The wrist of a 25 kg robot nods 120° each way from straight in a fork whose slot is 118 mm wide and 110 mm deep behind the axis. Its housing holds the last drive. Datum: nodding axis, x toward the tool, y from the middle plane.

- +y: 63 mm reducer output, face at y 50, eight M6 on 40, 5 mm dowel at radius 10.
- −y: bearing 50 × 65 × 7, inner end at y −43, and a 65 × 6 seal outside it. Outer ring turns with the housing. Two motor leads enter here.
- Front: 93 mm drive flange seated at x 72, eight M5 on 82. The 60 mm square motor and its plugs reach back to x −56; the leads turn behind them.
- Nose plate at x 98, four M4 on 92 × 94.
- Hatch plate over the plugs, 86 × 102, at z 54, centred on x −27, four M4 on 70 × 90.
- Underside: two 5 mm holes for the mastering gauge's pins, at x 0, y −47 for the nodding axis and at x 85, y 0 for the last drive.

The load hangs 228 mm from the axis; peak torque 137 N m. IP54. 400 a year.

It is a hollow box with seats on four sides, and its weight loads every joint behind it. I make it a cored sand casting in A356, heat treated to T6 and then milled.

It is 112 mm wide, which leaves 3 mm to each side of the fork. The back is rounded at 92 mm about the axis, so it clears the slot's end by 18 mm at any angle and still leaves the leads room to turn. The front corners lie 113 mm from the axis, and at the full 120° they stop 11.6 mm short of the slot's end. Top and bottom walls are 9 mm, and 6 mm under the hatch.

The reducer's output sits 6 mm deep in the +y side. Its M6 heads bear on the inside at y 43, over 7 mm of metal, and go in through the front before the motor does.

The bearing's bore is 0.02 mm under 65, because an outer ring that turns with its housing would creep in a loose fit. A shoulder 4 mm thick backs it. A 70 × 72 mm window under the hatch gives access to the plugs, and a ledge inside takes a clip for the leads.

The part in CadQuery (millimetres):

```python
"""Wrist housing."""

import math
import cadquery as cq

STOCK = 3  # machining allowance on castings
LEAD = 0.8  # lead-in chamfer of seats and spigots
POINT, JIG_POINT = 140, 118  # drill point angles
PITCH = {4: 0.7, 5: 0.8}
CLEAR = {6: 6.6}
DOWEL_GRIP = {5: 0.02}  # the stock reamer's undersize in the hole that a dowel is pressed into
CENTRE = ((0, 0),)


def face(way, x=0, y=0, z=0):
    """The plane through x, y, z that looks along way."""
    normal = tuple((1 if way[0] == "+" else -1) * (axis == way[1]) for axis in "XYZ")
    return cq.Plane(origin=(x, y, z), xDir=(0, 1, 0) if way[1] == "X" else (1, 0, 0), normal=normal)


def polar(radius, angle):
    return radius * math.cos(math.radians(angle)), radius * math.sin(math.radians(angle))


def circle_of(d, count, start=0):
    return [polar(d / 2, start + 360 * k / count) for k in range(count)]


def corners(w, h, x=0, y=0):
    return [(x + i * w / 2, y + j * h / 2) for i, j in ((1, 1), (-1, 1), (-1, -1), (1, -1))]


def oblong(w, h, radius):
    """A rectangle with round corners."""
    return cq.Sketch().rect(w, h).vertices().fillet(radius)


def turned(plane, spots, profile):
    """A profile of (radius, height), revolved about the plane's normal at each spot."""
    tool = cq.Workplane("XZ").polyline(profile).close().revolve(360, (0, 0), (0, 1)).val()
    return cq.Workplane(plane).pushPoints(spots).eachpoint(lambda place: tool.moved(place), useLocalCoordinates=True)


def bore(plane, d, depth):
    """A round seat with a flat floor and a lead-in."""
    r = d / 2
    return turned(plane, CENTRE, [(0, -depth), (r, -depth), (r, -LEAD), (r + LEAD, 0), (0, 0)])


def holes(plane, spots, d, depth, angle=POINT):
    """Holes that end in a drill's point."""
    r = d / 2
    point = r / math.tan(math.radians(angle / 2))
    return turned(plane, spots, [(0, -depth - point), (r, -depth), (r, 0), (0, 0)])


def tapped(plane, spots, d, depth):
    """Tapped holes, drawn at the major diameter, with the tap drill's hole below them."""
    pitch = PITCH[d]
    r = round(d - pitch + 0.01, 1) / 2
    low = -depth - math.ceil(2 * pitch)
    point = r / math.tan(math.radians(POINT / 2))
    return turned(plane, spots, [(0, low - point), (r, low), (r, -depth), (d / 2, -depth), (d / 2, 0), (0, 0)])


def zero_hole(plane):
    """One of the two holes across a joint that the mastering gauge's pins enter when the axis is at zero"""
    return holes(plane, CENTRE, 5, 7, JIG_POINT)


J5_OUTPUT_D, J5_OUTPUT_H = 63, -22
J5_OUTPUT_SPOTS = circle_of(40, 8)
J5_DOWEL_D, J5_DOWEL_LENGTH, J5_DOWEL_SPOTS = 5, 16, [polar(10, 22.5)]
J6_FLANGE_D = 93
J6_SPOTS = circle_of(82, 8, 180 / 8)
FORE_FLOOR = 72

WRIST_HALF, WRIST_H, WRIST_BACK_R, WRIST_FRONT = 56, 114, 92, 98
J6_SEAT, J5_OUTPUT_Y = 72, FORE_FLOOR + J5_OUTPUT_H
WRIST_BEARING, WRIST_BEARING_Y, WRIST_BOLT_SEAT, WRIST_ROOM_Y = (50, 65, 7), -43, 43, (-39, 37)
BEARING_SEAT_GRIP = 0.02  # N7 for the outer ring, which turns with the wrist; the inner ring slides on the trunnion
BEARING_WAY_D = 61
HATCH_X = -27
HATCH_Z = 54
HATCH = (86, 102, 6)
HATCH_WINDOW = (70, 72, 11)
HATCH_SPOTS = corners(70, 90)
WRIST_CLIP, WRIST_CLIP_Z = (-30, 29.5), 33
NOSE_SPOTS = corners(92, 94)

front = face("+X", WRIST_FRONT)
output_flank = face("+Y", y=WRIST_HALF)
output_floor = face("+Y", y=J5_OUTPUT_Y)
bearing_flank = face("-Y", y=-WRIST_HALF)
hatch_seat = face("+Z", HATCH_X, 0, HATCH_Z)


def wrist_body():
    top, corner_r = WRIST_H / 2, 10
    # centre of the round between the back and the top, and where it meets the back
    z = top - corner_r
    x = -math.sqrt((WRIST_BACK_R - corner_r) ** 2 - z**2)
    k = WRIST_BACK_R / (WRIST_BACK_R - corner_r)
    return (
        cq.Workplane("XZ")
        .moveTo(WRIST_FRONT + 15, -top)
        .lineTo(WRIST_FRONT + 15, top)
        .lineTo(x, top)
        .tangentArcPoint((k * x, k * z), relative=False)
        .threePointArc((-WRIST_BACK_R, 0), (k * x, -k * z))
        .tangentArcPoint((x, -top), relative=False)
        .close()
        .extrude(WRIST_HALF, taper=1.2)
        .faces("<Y")
        .edges()
        .fillet(5)
        .mirror("XZ", union=True)
    )


def wrist_room():
    """The motor room, its square mouth and the cable way, as cast"""
    near, far = WRIST_ROOM_Y
    room = (
        cq.Workplane(face("-Y", y=far))
        .polyline([(54, -48), (54, 48), (-71, 48), (-94, 0), (-71, -48)])
        .close()
        .extrude(far - near)
    )
    room = room.edges("|Y and >X").fillet(8)
    room = room.edges("|Y").edges(cq.selectors.BoxSelector((-72, -50, -50), (-70, 50, 50))).fillet(10)
    room = room.edges("|Y and <X").fillet(80)
    room = room.faces("|Y").edges().fillet(4)
    # ledge for the cable clip
    ledge = (
        cq.Workplane(face("+Z", WRIST_CLIP[0], WRIST_CLIP[1] + 5.5, WRIST_CLIP_Z + STOCK - 13))
        .placeSketch(oblong(16, 24, 5))
        .extrude(13)
    )
    mouth = cq.Workplane(face("+X", 40)).placeSketch(oblong(64, 64, 5)).extrude(J6_SEAT + STOCK - 40)
    seat = cq.Workplane(face("+X", J6_SEAT + STOCK)).circle(J6_FLANGE_D / 2 - STOCK).extrude(35)
    way = cq.Workplane(face("-Y", y=-30)).circle(BEARING_WAY_D / 2 - STOCK).extrude(30)
    return room.cut(ledge).union(mouth).union(seat).union(way)


wrist = wrist_body().cut(wrist_room())

# milled front and hatch seat
wrist = wrist.cut(cq.Workplane(front).rect(2 * WRIST_HALF + 10, WRIST_H + 10).extrude(20))
wrist = wrist.cut(
    cq.Workplane(hatch_seat).center(-HATCH[0] / 2, 0).rect(2 * HATCH[0] + 4, 2 * WRIST_HALF + 24).extrude(5)
)

# output of the J5 reducer
wrist = wrist.cut(bore(output_flank, J5_OUTPUT_D, WRIST_HALF - J5_OUTPUT_Y))
wrist = wrist.cut(
    cq.Workplane(face("-Y", y=WRIST_BOLT_SEAT)).pushPoints(J5_OUTPUT_SPOTS).circle(11 / 2).extrude(8)
)
wrist = wrist.cut(holes(output_floor, J5_OUTPUT_SPOTS, CLEAR[6], 15))
wrist = wrist.cut(
    holes(output_floor, J5_DOWEL_SPOTS, J5_DOWEL_D - DOWEL_GRIP[J5_DOWEL_D], J5_DOWEL_LENGTH / 2 + 1.5)
)

# bearing seat and the way behind it
wrist = wrist.cut(bore(bearing_flank, WRIST_BEARING[1] - BEARING_SEAT_GRIP, WRIST_HALF + WRIST_BEARING_Y))
wrist = wrist.cut(cq.Workplane(bearing_flank).circle(BEARING_WAY_D / 2).extrude(-17))

# seat of the J6 reducer
wrist = wrist.cut(bore(front, J6_FLANGE_D, WRIST_FRONT - J6_SEAT))

# the window's floor is the seat of the cable clip
wrist = wrist.cut(
    cq.Workplane(face("+Z", HATCH_X, 0, WRIST_CLIP_Z))
    .placeSketch(oblong(*HATCH_WINDOW))
    .extrude(HATCH_Z - WRIST_CLIP_Z)
)

# threads
wrist = wrist.cut(tapped(face("+X", J6_SEAT), J6_SPOTS, 5, 12))
wrist = wrist.cut(tapped(front, NOSE_SPOTS, 4, 11))
wrist = wrist.cut(tapped(hatch_seat, HATCH_SPOTS, 4, 9))
wrist = wrist.cut(tapped(face("+Z", z=WRIST_CLIP_Z), [WRIST_CLIP], 4, 12))

for x, y in ((0, 9 - WRIST_HALF), (WRIST_FRONT - 13, 0)):
    wrist = wrist.cut(zero_hole(face("-Z", x, y, -WRIST_H / 2)))

result = wrist
```
